Part of a hostess robot's uniform is a white belt over black hip covers; this is its right-hand piece. It runs from the buckle round the side of the hip and ends short of the back. Heights are from the floor, widths from the midplane, depths from the waist axis. The buckle's edge is upright at 72 mm, between 958 and 992 mm high. The hip cover below is a smooth double curve, and offers one M3 insert at 171.5 mm width, 22 mm behind the axis and 945 mm high, pointing outward and 27° up. In front the hip cover ends at a seam, 100 to 111 mm from the midplane; from there to the buckle the front cover carries on the same curve. The front cover and the two hip covers close round the waist. On each side a rubber flap is bonded under both covers, and is the hinge on which they open to come off. Stay between 900 and 1,060 mm high, clear of the turning waist above. Visitors may lean or pull on it lightly. 20 a year.

The plate must hug a double curve, so I derive it from the hip cover's own surface and sinter it in PA12. It starts 0.2 mm off the cover, for glue, and ends 3 mm off, which leaves a wall of 2.8 mm.

It is bonded to the hip cover alone. That leaves its front 28 to 38 mm loose on the front cover, and a pull could bend them up, so they must be held down with double-sided tape, 0.2 mm thick. Glue there would lock the covers round the waist; tape can be prised off before the hip cover is swung out. One M3 screw goes into the insert as well, so a pull on the rear edge doesn't rest on the glue alone. At the front end it rests on the tape alone, over 150 mm from the screw. Its head is half sunk in a Ø6.2 hole.

In front it stops 0.6 mm short of the buckle, about as high as the buckle's side. From there it widens over the hip, between about 914 and 1,045 mm. Its rear edge slants from about 43 mm behind the axis at the bottom to 84 mm at a height of 1,000 mm. Above about 1,030 mm it comes forward again, to just under 70 mm at the top.

Eleven slots, 14 mm wide and 2.8 mm high, and one scribed line 0.6 mm deep give the surface its pattern.

The part in build123d (millimetres):

```python
"""Right belt plate."""

import math
from bisect import bisect
from functools import cache
from itertools import accumulate
from build123d import *

CLEAR = {2: 2.4, 2.5: 2.9, 3: 3.4, 4: 4.5, 5: 5.5, 6: 6.6}  # clearance holes
X, Y, Z = Vector(1, 0, 0), Vector(0, 1, 0), Vector(0, 0, 1)
WALL = 2.5
BOND = 0.2  # glue line between two layers
SCRIBE = (1, 0.6)  # width and depth of a panel line
FAR = 400


class Skin:
    def __init__(self, *rows, facets=False, relief=None, step=24, points=8, ruled=False, dome=False, focus=0):
        self.rows, self.facets, self.relief, self.step, self.points, self.ruled, self.dome, self.focus = rows, facets, relief, step, points, ruled, dome, focus


def symmetric(*rows):
    return [(z, -half, half, *rest) for z, half, *rest in rows]


def even_rows(rows, step):
    """Rows at even steps, on curves that pass through the given ones and never overshoot them."""
    runs = [math.hypot(b[0] - a[0], sum(abs(v - u) for u, v in zip(a[1:5], b[1:5])) / 4) for a, b in zip(rows, rows[1:])]
    rates = [[(v - u) / h for u, v in zip(a, b)] for a, b, h in zip(rows, rows[1:], runs)]
    slopes = [rates[0], *([2 * p * q / (p + q) if p * q > 0 else 0 for p, q in zip(a, b)] for a, b in zip(rates, rates[1:])), rates[-1]]
    starts, count, out = [0, *accumulate(runs)], max(round(sum(runs) / step), 3), []
    for i in range(count + 1):
        k = min(bisect(starts, i * starts[-1] / count) - 1, len(runs) - 1)
        t, h = (i * starts[-1] / count - starts[k]) / runs[k], runs[k]
        out.append([(1 + 2 * t) * (1 - t) ** 2 * a + t * (1 - t) ** 2 * h * p + t * t * (3 - 2 * t) * b + t * t * (t - 1) * h * q
                    for a, b, p, q in zip(rows[k], rows[k + 1], slopes[k], slopes[k + 1])])
    return out


def inset_rows(skin, inset):
    """The rows of the surface that lies inset under the skin; it runs a little past the skin's open ends."""
    rows = skin.rows if skin.ruled else even_rows(skin.rows, skin.step)
    out, last = [], len(rows) - 1
    for k, row in enumerate(rows):
        below, above = rows[max(k - 1, 0)], rows[min(k + 1, last)]
        flares = [s * (above[i] - below[i]) / (above[0] - below[0]) for i, s in zip(range(1, 5), (-1, 1, -1, 1))]
        rise = inset * math.sin(math.atan(sum(flares) / 4))
        if k == 0 or k == last and not skin.dome:
            rise = inset * (0.2 if k else -0.2)
        edges = [row[i] + s * (flare * rise - inset * math.hypot(1, flare)) for i, s, flare in zip(range(1, 5), (-1, 1, -1, 1), flares)]
        out.append((row[0] + rise, *edges, *(v - 0.58 * inset * skin.facets for v in row[5:])))
    return out


def oval_point(skin, row, angle):
    z, x0, x1, y0, y1, front_power, back_power = row
    across, ahead = math.sin(angle), math.cos(angle)
    power = front_power if ahead > 0 else back_power
    reach = (abs(across) ** power + abs(ahead) ** power) ** (-1 / power)
    x, y = (x0 + x1 + (x1 - x0) * reach * across) / 2, (y0 + y1 - (y1 - y0) * reach * ahead) / 2
    return Vector(*(skin.relief(x, y, z) if skin.relief else (x, y)), z)


def oval_section(skin, row):
    count = 4 * skin.points
    angles = [math.pi * (2 * k / count - 1) for k in range(count)]
    spots = [oval_point(skin, row, a - skin.focus * math.sin(a) + 0.1 * (not skin.focus)) for a in angles]
    return Wire([Edge.make_spline(spots, periodic=True, parameters=list(range(count + 1)))])


def facet_section(row, inset):
    z, x0, x1, y0, y1, a, b = row
    r, back = 9 - inset, 0.9 * min(a, b)
    points = [(x0 + a, y0), (x1 - a, y0), (x1, y0 + b), (x1, y1 - back), (x1 - back, y1), (x0 + back, y1), (x0, y1 - back), (x0, y0 + b)]
    sharp = Face(Wire.make_polygon([(x, y, z) for x, y in points]))
    return sharp.fillet_2d(r, sharp.vertices()).outer_wire()


@cache
def body(skin, inset=0):
    rows = inset_rows(skin, inset)
    return Solid.make_loft([facet_section(row, inset) if skin.facets else oval_section(skin, row) for row in rows], skin.ruled)


@cache
def layer(skin, outer=0, inner=WALL):
    return body(skin, outer).cut(body(skin, inner))


def flat_outline(points, radius=0):
    face = Face(Wire.make_polygon([(u, v, 0) for u, v in points]))
    return face.fillet_2d(radius, face.vertices()) if radius else face


def from_front(points, y0=-FAR, y1=FAR, radius=0):
    """The prism along y through an outline of (x, z)."""
    return Solid.extrude(Plane((0, y0, 0), X, -Y) * flat_outline(points, radius), Y * (y1 - y0))


def from_side(points, x0=-FAR, x1=FAR, radius=0):
    """The prism along x through an outline of (y, z)."""
    return Solid.extrude(Plane((x0, 0, 0), Y, X) * flat_outline(points, radius), X * (x1 - x0))


def block(x=(-FAR, FAR), y=(-FAR, FAR), z=(-FAR, 5 * FAR)):
    return Solid.make_box(x[1] - x[0], y[1] - y[0], z[1] - z[0], Plane((x[0], y[0], z[0])))


def peg(diameter, at, out, length=FAR / 2):
    return Solid.make_cylinder(diameter / 2, length, Plane(at, z_dir=out))


def stroke(path, width):
    """The outline of a line of that width."""
    spots = [Vector(*p) for p in path]
    ways = [(b - a).normalized() for a, b in zip(spots, spots[1:])]
    mitres = [(a + b).cross(Z) * (width / 2 / (1 + a.dot(b))) for a, b in zip(ways[:1] + ways, ways + ways[-1:])]
    return [tuple(p + m)[:2] for p, m in zip(spots, mitres)] + [tuple(p - m)[:2] for p, m in zip(spots[::-1], mitres[::-1])]


def keep(solid):
    add(solid, mode=Mode.INTERSECT)


def remove(*solids):
    add(list(solids), mode=Mode.SUBTRACT)


def scribe(skin, *prisms, inset=0):
    """Panel lines."""
    remove(*[prism.cut(body(skin, inset + SCRIBE[1])) for prism in prisms])


def groin(x, y, z):
    return x, y + (y < 0) * 26 * math.exp(-(x / 42) ** 2) / (1 + math.exp((z - 846) / 16))


PELVIS = Skin(*symmetric((742, 205, -119, 116, 5.5, 2.8), (786, 204, -114, 148, 5.5, 2.9), (825, 202, -110, 170, 5, 3.1), (870, 197, -108, 177, 4, 3.4), (920, 183, -108, 174, 3.1, 3.8),
                         (970, 158, -102, 158, 2.8, 3.9), (1010, 137, -96, 132, 2.6, 3.5), (1045, 128, -93, 113, 2.6, 3.4), (1086, 121, -90, 101, 2.6, 2.9)), relief=groin, points=12)
BUCKLE_PROUD = 3
BELT_FRONT = [(72.6, 958), (128, 952), (142, 914), (230, 914), (230, 1060), (126, 1044), (108, 1008), (72.6, 996)]
BELT_SIDE = [(-FAR, 900), (40, 900), (54, 960), (84, 1000), (84, 1046), (-FAR, 1046)]
BELT_VENT, BELT_VENTS = ((-52, 926), (-43, 984)), 11
BELT_LINE, BELT_SCREW, BELT_OUT = [(-4, 920), (-14, 1024)], Vector(171.5, 22, 945), Vector(2, 0, 1).normalized()


@cache
def make_left_belt_plate():
    (y0, z0), (y1, z1) = BELT_VENT
    vents = [(y0 + (y1 - y0) * k / (BELT_VENTS - 1), z0 + (z1 - z0) * k / (BELT_VENTS - 1)) for k in range(BELT_VENTS)]
    with BuildPart() as plate:
        add(layer(PELVIS, -BUCKLE_PROUD, -BOND))
        keep(from_front(BELT_FRONT))
        keep(from_side(BELT_SIDE))
        remove(*[block((0, FAR), (y - 7, y + 7), (z - 1.4, z + 1.4)) for y, z in vents])
        scribe(PELVIS, from_side(stroke(BELT_LINE, SCRIBE[0]), 0), inset=-BUCKLE_PROUD)
        remove(peg(CLEAR[3], BELT_SCREW - BELT_OUT, BELT_OUT), peg(6.2, BELT_SCREW + BELT_OUT * 1.5, BELT_OUT))
    return plate.part


part = make_left_belt_plate()

with BuildPart() as other:
    add(mirror(part, Plane.YZ, mode=Mode.PRIVATE))

result = other.part
```
